A shoe cabinet needs its lid, which people will also use as a shelf for bags and keys.

1. It covers two sides, each 15 mm thick and 240 mm deep, with outer faces 600 mm apart.
2. Each side's upper end has two 6 mm dowels in the middle of its thickness, 68 and 164 mm from the front, standing 12 mm proud.
3. Each side also takes two cam bolts, in line with the dowels, 36 and 196 mm from the front. Their wood threads are 11 mm long and need 5 mm pilots.
4. A wall rail beneath has two more such dowels, 192 mm either side of the middle and 232.5 mm from the front.
5. The back panel, 3 mm thick and 581 mm wide, is centred 221 mm from the front and rises 5.2 mm above the sides.
6. It carries 150 N, spread out.
7. Nothing may show on the upper face or the edges. 20,000 a year.

As a shelf it spans 570 mm between the sides. In 15 mm MDF, 240 mm deep, 150 N spread along it bends it 5 × 150 × 570³ / (384 × 2,500 × 67,500) = 2.14 mm, and the rail beneath stiffens its rear edge against creep.

The panel is cut to 600 × 240 mm, routed and bored from below, then painted. All ten holes are blind and 12.5 mm deep: six of 6 mm for the dowels and four of 5 mm for the bolts. That leaves 2.5 mm of board above them.

The back's groove is 3.5 mm wide and 6 mm deep, 0.8 mm more than the panel needs. It is 586 mm long and stops 7 mm short of each end, so it does not show from the side. The cutter leaves its ends round, and the extra length keeps those curves clear of the panel's corners. The long and short edges are rounded to 1 mm for the paint and for hands.

CAD program (FreeCAD, mm):

```python
"""Top."""

import FreeCAD as App
import Part
from FreeCAD import Vector

WIDTH = 600
DEPTH = 240
BOARD = 15
EDGE_R = 1
GROOVE_Y, GROOVE_W, GROOVE_DEPTH, GROOVE_L = 221, 3.5, 6, 586
RAIL_Y = DEPTH - BOARD / 2
RAIL_DOWEL_X = 192
JOINT_X, FIXING_Y, DOWEL_Y = (WIDTH - BOARD) / 2, (36, 196), (68, 164)
FIXINGS = [(x, y) for x in (-JOINT_X, JOINT_X) for y in FIXING_Y]
DOWELS = [(x, y) for x in (-JOINT_X, JOINT_X) for y in DOWEL_Y]
RAIL_DOWELS = [(x, RAIL_Y) for x in (-RAIL_DOWEL_X, RAIL_DOWEL_X)]
DOWEL_D = 6
FACE_DEPTH = 12.5
BOLT_PILOT = 5
PILOT_DEPTH = 12.5


def holes(points, diameter, depth):
    """Cylinders that go down from z = 0 at the points."""
    return [
        Part.makeCylinder(diameter / 2, depth, Vector(x, y, -depth))
        for x, y in points
    ]


def groove():
    """The round-ended groove for the back."""
    r = GROOVE_W / 2
    x = GROOVE_L / 2 - r
    y0, y1 = GROOVE_Y - r, GROOVE_Y + r
    outline = Part.Wire([
        Part.LineSegment(Vector(-x, y0, 0), Vector(x, y0, 0)).toShape(),
        Part.Arc(Vector(x, y0, 0), Vector(x + r, GROOVE_Y, 0), Vector(x, y1, 0)).toShape(),
        Part.LineSegment(Vector(x, y1, 0), Vector(-x, y1, 0)).toShape(),
        Part.Arc(Vector(-x, y1, 0), Vector(-x - r, GROOVE_Y, 0), Vector(-x, y0, 0)).toShape(),
    ])
    return Part.Face(outline).extrude(Vector(0, 0, -GROOVE_DEPTH))


def deck():
    """The board with the back's groove and the sides' dowel holes. It lies upside down: its underside is on z = 0, its front edge on y = 0."""
    board = Part.makeBox(WIDTH, DEPTH, BOARD, Vector(-WIDTH / 2, 0, -BOARD))
    level_edges = [e for e in board.Edges if e.BoundBox.ZLength < BOARD / 2]
    board = board.makeFillet(EDGE_R, level_edges)
    return board.cut([groove()] + holes(DOWELS, DOWEL_D, FACE_DEPTH))


result = deck().cut(
    holes(RAIL_DOWELS, DOWEL_D, FACE_DEPTH)
    + holes(FIXINGS, BOLT_PILOT, PILOT_DEPTH)
)
Part.show(result)
```
